Three of these blades make a drone rotor that turns anticlockwise seen from above; each swings freely on its own pivot, so that the rotor can be packed. Measured from the pivot's axis (x outward, mm), the rotor's axis is at x = -17, the pivot post tapers from 5.1 at its foot to 4.9, and hub and cap leave 4.35 between them, of which a wave spring takes about 0.5. A rotor carries 6 N in hover at roughly 4,100 rpm, with air passing down at 5.6 m/s, and may reach 6,000 rpm; the next rotor's axis is 350 away and its blades are as long, so no tip may go past x = 153. It meets rain, grit and the odd twig, and 60,000 are needed a year.

Sixty thousand twisted blades a year mean moulding. Glass-filled nylon is stiff enough to hold its pitch and tough enough for twigs.

The tip is at x = 141, a rotor radius of 158 mm, so two discs keep 34 mm apart. In hover the air meets the blade at about 15 degrees at x = 31 and under 5 degrees at the tip. The pitch falls with it, from 24 to 9 degrees. The blade is widest, about 32 mm in plan, a quarter of the way out and tapers from there; edges stay at 0.8 mm or more measured upright, which is about 0.7 mm square to the face where the pitch is steepest, so that the melt fills them.

Speed loads the root. An estimated 7 g at 77 mm radius and 628 rad/s pulls with about 210 N. The neck is 7.6 mm wide and up to 3.2 mm thick, some 20 mm², so the pull makes about 10.5 MPa there; lift at that speed, 4.3 N at some 80 mm, adds about 45 MPa in bending. Together that is about half of what the damp nylon bears. The eye is 3.8 mm thick, which leaves the spring its room, and its bore has slight draft and play to swing freely.

CAD program (CadQuery, mm):

```python
"""Anticlockwise blade."""

import math
import cadquery as cq

PIVOT_D = 5
EYE_D = 10.4
EYE_T = 3.8
BLADE = [(3, 3.8, -3.8, 0, 3.4, 2), (12, 3.8, -3.8, 2, 3.2, 1.8), (16, 4.6, -5.8, 10, 3.1, 1.2), (21, 7.4, -10.5, 19, 3, 0.9), (26, 11, -14.5, 23, 2.9, 0.8),
         (31, 13.6, -16.8, 24, 2.8, 0.8), (38, 13.4, -18.4, 23, 2.6, 0.8), (48, 12.8, -18.8, 21, 2.4, 0.8), (61, 11.9, -17.6, 18.5, 2.2, 0.8), (76, 10.7, -15.5, 16, 2, 0.8),
         (92, 9.3, -13.3, 13.5, 1.8, 0.8), (108, 7.8, -11.3, 11.5, 1.6, 0.8), (122, 6.3, -9.8, 10, 1.4, 0.8), (133, 4.6, -8.8, 9.5, 1.3, 0.8), (138, 2.8, -8.3, 9, 1.2, 0.8), (141, -0.5, -7.5, 9, 1.1, 0.8)]


def tan(angle):
    return math.tan(math.radians(angle))


def turned(profile):
    """A body of revolution about Z from its half section in radius and height."""
    return cq.Workplane("XZ").polyline(profile).close().revolve(360, (0, 0), (0, 1))


def blade_line(station, lift):
    """Points from trailing to leading edge: lift 0 is the camber line, 1 the upper face and -1 the lower."""
    x, lead, trail, pitch, thick, edge = station
    points = []
    for u, full in ((0, 0), (0.15, 0.25), (0.4, 0.68), (0.68, 1), (0.88, 0.72), (1, 0)):
        y = trail + (lead - trail) * u
        camber = 0.007 * pitch * (lead - trail) * u * (1 - u)
        points.append(cq.Vector(x, y, y * tan(pitch) + camber + lift * (edge + (thick - edge) * full) / 2))
    return points


def blade_curve(points):
    return cq.Edge.makeSpline(points, parameters=[0, 0.15, 0.4, 0.68, 0.88, 1])


sections = []
for station in BLADE:
    upper, lower = blade_line(station, 1), blade_line(station, -1)
    sections.append(cq.Wire.assembleEdges([blade_curve(upper), cq.Edge.makeLine(upper[-1], lower[-1]), blade_curve(lower), cq.Edge.makeLine(lower[0], upper[0])]))

eye = turned([(0, -EYE_T / 2), (EYE_D / 2 - 0.1, -EYE_T / 2), (EYE_D / 2, 0), (EYE_D / 2 - 0.1, EYE_T / 2), (0, EYE_T / 2)])
bore_r = (PIVOT_D + 0.2) / 2
bore = turned([(0, -2), (bore_r + 4 * tan(1.2), -2), (bore_r, 2), (0, 2)])

result = cq.Workplane(obj=cq.Solid.makeLoft(sections, True)).union(eye).cut(bore)
```
